The running surface of a drive wheel for warehouse vehicles has to grip dusty and sometimes wet floors without marking them. It covers a steel rim 40 mm wide, which is 177 mm across for 2.5 mm at each edge and 185 mm across between, and it brings the wheel to 200 mm. It carries 2.9 kN at up to 7.2 km/h, pulls with 1.2 kN and takes 1.5 kN sideways in turns, and 1,500 are needed a year.

TPU of about 92 Shore A grips and wears well, leaves no black marks, and is stiff enough to carry 2.9 kN on a narrow band. It is injection moulded straight on the steel rim over a bonding agent, so there is no fitting step and the inside copies the rim exactly.

The rim leaves 7.5 mm for the tread over its middle and 11.5 mm at the edges, before the corners are cut. The deeper edges form lips that reach 4 mm down beside the rim's raised part. In a turn the tread pushes against that step, so the bond does not carry the 1.5 kN alone.

Both outer corners have a 4 mm chamfer. A sharp corner would be the first thing to tear when the wheel scrubs sideways. It leaves 32 mm of flat width, or 2,900 / 32 = 91 N per millimetre. The surface is plain, since a pattern would take away contact width.

The part in CadQuery (millimetres):

```python
"""Tread."""

import cadquery as cq

WHEEL_D, WHEEL_W = 200, 40
RIM_D, TREAD_CHAMFER = 177, 4
CROWN_D, TREAD_LIP = 185, 2.5  # the rim rises between the tread's lips, and keys it against side loads

crown = (
    cq.Workplane("XY")
    .workplane(offset=TREAD_LIP)
    .circle(CROWN_D / 2)
    .extrude(WHEEL_W - 2 * TREAD_LIP)
)

tread = (
    cq.Workplane("XY")
    .circle(WHEEL_D / 2)
    .circle(RIM_D / 2)
    .extrude(WHEEL_W)
    .cut(crown)
)

# the lips' corners, inside and out
tread = (
    tread.edges("%CIRCLE")
    .filter(lambda e: TREAD_LIP / 2 < e.Center().z < WHEEL_W - TREAD_LIP / 2)
    .fillet(1)
)

# the running surface's two rims
tread = tread.edges(cq.selectors.RadiusNthSelector(-1)).chamfer(TREAD_CHAMFER)

result = tread
```
